- One of two upright rods that guide the crosshead of a 10 kN tensile tester and hold its top plate above the base plate.
- Datum: the base plate's top face. The rod's seat there is 25 mm deep. The top plate's underside is at 1091.5 mm, with a seat 8 mm deep. Both seats are bored to suit the rod.
- An 11 mm hole runs from the centre of each seat to the plate's far side.
- A greased bronze bush, 40 mm outside, slides on it over 800 mm at up to 8.3 mm/s.
- A crooked sample pulls sideways with 100 N, shared by both rods. Mid-length they may give 0.3 mm.
- If the crosshead overruns upwards, it lifts the top plate with 6 kN per rod.
- 300 a year.

Sideways stiffness sets the diameter. With 50 N at mid-length and the ends taken as hinged, a 31.75 mm rod gives 50 x 1091.5³ / (48 x 206,000 x 49,900) = 0.13 mm. A 20 mm rod would give about 0.8 mm. The chosen size still leaves the 40 mm bush a wall of about 4 mm.

Hardened, ground and chromed shafting is bought ready to run against bronze, so the running surface needs no work here. The rod is faced to 1124.5 mm, which is 25 + 1091.5 + 8, and chamfered 1 mm to enter its seats.

The case is hard but the core can be tapped. Each end has an M10 thread 26 mm deep for a screw through the plate. The 6 kN of an overrun stresses that screw to about 100 MPa.

CAD program (OpenSCAD, mm):

```openscad
// Guide rod, upright as in the machine. z = 0 is the floor; the base plate's top face is at z = 663.5.

$fn = 96;

PITCH = 1.5;  // M10
CORE = 8.5;
BASE_TOP = 663.5;
COLUMN_TOP = 1783;
TOP_T = 28;
TOP_UNDER = COLUMN_TOP - TOP_T;
GUIDE_D = 31.75;
GUIDE_FOOT = 25;
GUIDE_HEAD = 8;
GUIDE_THREAD = [10, 26];  // diameter, depth

eps = 0.01;

z0 = BASE_TOP - GUIDE_FOOT;
z1 = TOP_UNDER + GUIDE_HEAD;

// A round bar with chamfered rims.
module boss(d, z0, z1, size) {
    hull() {
        translate([0, 0, z0])
            cylinder(d = d - 2 * size, h = z1 - z0);
        translate([0, 0, z0 + size])
            cylinder(d = d, h = z1 - z0 - 2 * size);
    }
}

module drill(d, depth) {
    translate([0, 0, -depth])
        cylinder(d = d, h = depth + eps);
}

// Blind threads, with the core hole three pitches deeper.
module tap(m, depth) {
    drill(m, depth);
    drill(CORE, depth + 3 * PITCH);
}

difference() {
    boss(GUIDE_D, z0, z1, 1);
    translate([0, 0, z1])
        tap(GUIDE_THREAD[0], GUIDE_THREAD[1]);
    translate([0, 0, z0])
        rotate([180, 0, 0])
            tap(GUIDE_THREAD[0], GUIDE_THREAD[1]);
}
```
